In a syringe-driven wooden claw, this piece carries the plunger's motion to two links, over a stroke of 23 mm along a flat handle 23 mm wide. Measure from midway between its two link pins, which are 2.3 mm thick, stand upright 7.3 mm either side of centre and turn in this piece. The plunger's thumb disc, 16 mm across and 1.8 mm thick, is centred 11.5 mm behind the pins, with its axis 8.7 mm above this piece's underside. It pushes with up to 50 N and pulls with up to 12 N. A 3 mm thick upright key on the centre line guides the piece from below and must be located in it. One 2.5 mm wide tie, 19.5 mm behind the pins, binds it to the key and to the plunger's 8.4 mm neck. The syringe's support comes within 26 mm behind the pins at the open end. Yearly need: 20,000.

Three things must meet in one flat piece: disc, key and tie. 3 mm plywood, laser-cut, does it with slots alone.

The disc stands in a cross slot of 14.5 × 2.1 mm, so the same slot pushes and pulls with 0.3 mm of play. The disc dips 2.3 mm into it. Less its rounded edge and grip grooves, it bears on about 9 mm², so 50 N presses the wood with about 6 MPa.

The key sits in two slots 3.3 mm wide. One is a notch 7 mm long in the front edge; the other runs from the cross slot out through the rear. Spaced this far apart, they keep the key in line with the stroke.

Behind the main body the outline narrows to an 11 mm neck for the tie, followed by an 18 mm bar that stops the tie from slipping off. The rear end lies 23.5 mm behind the pins, clear of the syringe's support. The pin holes are 2.5 mm, which gives 0.2 mm of running play.

The part in build123d (millimetres):

```python
"""Slider."""

from build123d import *

PLY = 3
TAIL_D = 2.3
RUNNING_PLAY = 0.2
RUNNING_HOLE = TAIL_D + RUNNING_PLAY
HANDLE_W = 23
NOTCH_W = 3
SLIDER_PIN_Y = 7.3
SLIDER_FRONT = 4.5
SLIDER_REAR = -18
SLIDER_R = 2
NECK_W = 11
BAR_W = 18
BAR_L = 2.5
DISC_SLOT_X = -11.5
DISC_SLOT_L = 2.1
DISC_SLOT_W = 14.5
KEY_PLAY = 0.3
KEY_LUG_L = 7
TONGUE_END = SLIDER_REAR - NOTCH_W - BAR_L
PLUNGER_TIE_X = SLIDER_REAR - NOTCH_W / 2


def left_and_right(*points):
    return [(x, side * y) for x, y in points for side in (1, -1)]


with BuildPart() as slider:
    with BuildSketch() as outline:
        with Locations(((SLIDER_FRONT + SLIDER_REAR) / 2, 0)):
            Rectangle(SLIDER_FRONT - SLIDER_REAR, HANDLE_W)
        fillet(outline.vertices(), SLIDER_R)
        with Locations((PLUNGER_TIE_X, 0)):  # neck for the tie
            Rectangle(NOTCH_W, NECK_W)
        with Locations((TONGUE_END + BAR_L / 2, 0)):  # bar that keeps the tie on
            Rectangle(BAR_L, BAR_W)
        with Locations((DISC_SLOT_X, 0)):  # cross slot for the thumb disc
            Rectangle(DISC_SLOT_L, DISC_SLOT_W, mode=Mode.SUBTRACT)
        with Locations(((TONGUE_END + DISC_SLOT_X) / 2, 0)):  # slot for the key's rear lug
            Rectangle(DISC_SLOT_X - TONGUE_END, PLY + KEY_PLAY, mode=Mode.SUBTRACT)
        with Locations((SLIDER_FRONT - KEY_LUG_L / 2, 0)):  # notch for its front lug
            Rectangle(KEY_LUG_L, PLY + KEY_PLAY, mode=Mode.SUBTRACT)
    extrude(amount=PLY)
    with Locations(*left_and_right((0, SLIDER_PIN_Y))):
        Hole(RUNNING_HOLE / 2)

result = slider.part
```
